A pallet shuttle lifts its load on two steel plates, each 960 long, 120 wide and 6 thick. Two ribs under each plate carry it to the lifting blocks. Distances are from the plate's middle and down from its underside.

- One plate takes 750 kg through three pallet runners: at the middle, where up to half of it may fall, and near both ends.
- The blocks' ledges lie 96 below the plate, from 337 to 401 to each side. The load should rest on them.
- An M8 thread in each block's flank, at ±352 and 80.5 below, holds the outer of the two ribs sideways. The blocks' spacing varies by about a millimetre.
- With the plate down, a turning shaft crosses between the blocks, its top 32.5 below the plate. A fixed motor lies there too, its top 31 below the plate.
- Sag at the middle: 2 mm at most.
- 800 a year.

The motor sets the depth. I stop the rib 28 mm below the plate, 3 mm off the motor and 4.5 mm off the shaft, and get the rest from thickness: 12 mm S355, cut by laser and welded to the plate.

Half of 750 kg at the middle is 3.7 kN. Over 734 mm between the legs' middles that makes 0.68 kN m. Two ribs together with the plate have about 146,500 mm⁴, so the lower edge sees 105 MPa and the middle sags 1 mm.

At each end a leg, 58 wide, goes down the full 96 mm and stands on the block's ledge. The load therefore passes by contact, and the screw only holds the outer rib to the flank. Its hole is a slot, 9 x 12 mm, which takes up the blocks' spacing. The inner corners between leg and beam have an 8 mm radius.

The rib is symmetrical, so one piece fits on either side of the blocks.

The model, in FreeCAD:

```python
"""Plate rib. X runs along the plate from its middle. Y is the height above the floor with the plate down, whose underside then lies at 161."""

import FreeCAD as App
import Part
from FreeCAD import Vector

SIDES = (1, -1)
CLEAR = {3: 3.4, 4: 4.5, 5: 5.5, 6: 6.6, 8: 9, 10: 11}  # clearance holes
DECK = 160
PLATE_Z = DECK + 1
FOLLOWER_Z = 80.5
BLOCK_HIGH = 67
JACK_WING_THICK = 18
PLATE_RIB = 12
PLATE_RIB_LOW = 133
PLATE_RIB_HALF = 396
PLATE_LEG = 58
LEG_LOW = FOLLOWER_Z - BLOCK_HIGH / 2 + JACK_WING_THICK
LEG_SCREW_Y = 352
LEG_SLOT = 3


def rectangle(x0, x1, y0, y1):
    """A rectangle between two corners, as thick as the rib."""
    return Part.makeBox(abs(x1 - x0), abs(y1 - y0), PLATE_RIB, Vector(min(x0, x1), min(y0, y1), 0))


def slot(x, y, length, width):
    """A slot along X through the rib, its length between the arc centres."""
    h, r = length / 2, width / 2
    wire = Part.Wire([
        Part.LineSegment(Vector(x - h, y - r, 0), Vector(x + h, y - r, 0)).toShape(),
        Part.Arc(Vector(x + h, y - r, 0), Vector(x + h + r, y, 0), Vector(x + h, y + r, 0)).toShape(),
        Part.LineSegment(Vector(x + h, y + r, 0), Vector(x - h, y + r, 0)).toShape(),
        Part.Arc(Vector(x - h, y + r, 0), Vector(x - h - r, y, 0), Vector(x - h, y - r, 0)).toShape(),
    ])
    return Part.Face(wire).extrude(Vector(0, 0, PLATE_RIB))


def make_plate_rib():
    rib = rectangle(-PLATE_RIB_HALF, PLATE_RIB_HALF, PLATE_RIB_LOW, PLATE_Z)
    for end in SIDES:
        rib = rib.fuse(rectangle(end * (PLATE_RIB_HALF - PLATE_LEG), end * PLATE_RIB_HALF, LEG_LOW, PLATE_Z))
    rib = rib.removeSplitter()
    corners = [
        e for e in rib.Edges
        if abs(e.CenterOfMass.y - PLATE_RIB_LOW) < 0.1
        and abs(abs(e.CenterOfMass.x) - (PLATE_RIB_HALF - PLATE_LEG)) < 0.1
    ]
    rib = rib.makeFillet(8, corners)
    for end in SIDES:
        rib = rib.cut(slot(end * LEG_SCREW_Y, FOLLOWER_Z, LEG_SLOT, CLEAR[8]))
    return rib


result = make_plate_rib()
Part.show(result)
```
